A hand-cranked worm gear turns this part to raise and lower the slide of a wood moulder, whose 975 N hangs on it and must stay put when the crank is released. From the underside of the upper bush's flange, the 20 mm bush reaches 25 mm up, a 20 mm thrust bearing lies from 28 to 38 mm, and the worm wheel, with a 20 mm bore and a 6 mm key, stands on it up to 68 mm; below, a 62 mm long Tr24x5 nut travels with its lower face between 97 and 237 mm down. Both ends of that travel need a stop, the lower one a 36 mm washer held by an M10 screw, and 1,200 are made a year for monthly greasing among fine dust.

The load must hang from the thrust bearing and hold itself. Tr24x5 has a lead angle of 4.2 degrees, below the 5.7 degrees at which it would run back with friction of 0.1.

The piece is turned from C45, with its journal ground for the bush, bearing and wheel.

- **Thread:** 196 mm long, it ends in an 18 mm neck where the tool runs out. Its lower end has the M10 thread for the stop washer.
- **Collar:** 32 mm in diameter. Its lower face stops the nut at the top of the travel, and its upper face stays 0.5 mm below the bush, which sets the end play.
- **Journal:** 19.97 mm in diameter, it ends level with the wheel's top. A washer can be tightened on that shoulder and hang the screw from the wheel.
- **Top:** an M12 thread takes the nut. Its 9.4 mm neck is the thinnest section in the load's path, at 975 / 69 = 14 N/mm².

The part in CadQuery (millimetres):

```python
"""Lift screw, upright, with its lower end at z = 0. The underside of the bush's flange lies at z = 237.

WHEEL_Z, SLIDE_Z and SCREW_Z are heights in the machine, the last that of the screw's lower end.
"""

import math
import cadquery as cq

UP = (0, 0, 1)
DOWN = (0, 0, -1)
PITCH = {4: 0.7, 5: 0.8, 6: 1, 8: 1.25, 10: 1.5, 12: 1.75}  # coarse threads
CENTRE_D = 5  # centre holes in shafts
KEYSEAT_R = 0.5
WHEEL_Z = 545
LIFT_DOWN = 100
SLIDE_Z = 360
SCREW_D = 24
SCREW_LEAD = 5
SCREW_STEPS = [(SCREW_D, 196), (18, 6), (32, 34.5), (19.97, 68.5), (9.4, 3), (12, 18)]  # the washer seats on the journal's end
THREAD_ROOT = 1.8
THREAD_FLANK = 15
SCREW_CORE = 18.5
NUT_FLANGE_T = 10
SCREW_Z = SLIDE_Z - NUT_FLANGE_T - LIFT_DOWN
SCREW_L, SCREW_KEYSEAT, SCREW_END_THREAD = sum(length for _, length in SCREW_STEPS), (6, 25, WHEEL_Z - 6.5 - SCREW_Z, 6.5), (10, 22)


def core_d(d):
    """The tap drill of a coarse thread."""
    return round(d - PITCH[d] + 0.01, 1)


def lean(depth, draft):
    return depth * math.tan(math.radians(draft))


def tapped(d, depth):
    """Blind threads, drilled three pitches deeper."""
    thread = cq.Workplane("XY").circle(d / 2).extrude(depth)
    return thread.union(cq.Workplane("XY").circle(core_d(d) / 2).extrude(depth + 3 * PITCH[d]))


def stepped(steps, z=0, edge=0.5):
    """A shaft of (diameter, length) steps, with its outer corners chamfered."""
    radii, profile = [0, *(d / 2 for d, _ in steps), 0], [(0, z)]
    for (_, length), before, r, after in zip(steps, radii, radii[1:], radii[2:]):
        profile += [(r - edge, z), (r, z + edge)] if r - before > edge else [(r, z)]
        z += length
        profile += [(r, z - edge), (r - edge, z)] if r - after > edge else [(r, z)]
    return cq.Workplane("XZ").polyline([*profile, (0, z)]).close().revolve(360, (0, 0), (0, 1))


def centre_hole(z, way, mouth=CENTRE_D):
    """A 60 degree centre in the end at z, for turning and grinding."""
    depth = mouth / 2 / math.tan(math.radians(30))
    return cq.Solid.makeCone(mouth / 2, 0, depth, cq.Vector(0, 0, z), cq.Vector(*way))


def keyseat(w, length, z, floor):
    """A DIN 6885 seat in the +x side of a shaft."""
    return (
        cq.Workplane("YZ", origin=(floor, 0, z))
        .slot2D(length, w, 90)
        .extrude(w)
        .faces("<X")
        .edges()
        .fillet(KEYSEAT_R)
    )


def groove(r0, w0, r1, w1, lead, z, turns):
    """A right-hand helical groove, w0 wide at radius r0 and w1 at r1, that begins at height z."""
    turn = (
        cq.Workplane("XZ")
        .polyline([(r0, -w0 / 2), (r1, -w1 / 2), (r1, w1 / 2), (r0, w0 / 2)])
        .close()
        .sweep(cq.Wire.makeHelix(lead, lead, r0), isFrenet=True)
        .solids()
        .val()
    )
    return cq.Workplane("XY").newObject(
        [turn.moved(cq.Location(cq.Vector(0, 0, z + k * lead))) for k in range(turns)]
    )


def lift_screw_blank():
    return (
        stepped(SCREW_STEPS)
        .cut(tapped(*SCREW_END_THREAD))
        .cut(centre_hole(0, UP, SCREW_END_THREAD[0] + 1))
        .cut(centre_hole(SCREW_L, DOWN))
    )


root, crest = SCREW_CORE / 2, SCREW_D / 2 + 0.5
thread = groove(root, THREAD_ROOT, crest, THREAD_ROOT + 2 * lean(crest - root, THREAD_FLANK), SCREW_LEAD, -SCREW_LEAD, 41)

result = lift_screw_blank().cut(keyseat(*SCREW_KEYSEAT)).cut(thread, clean=False)
```
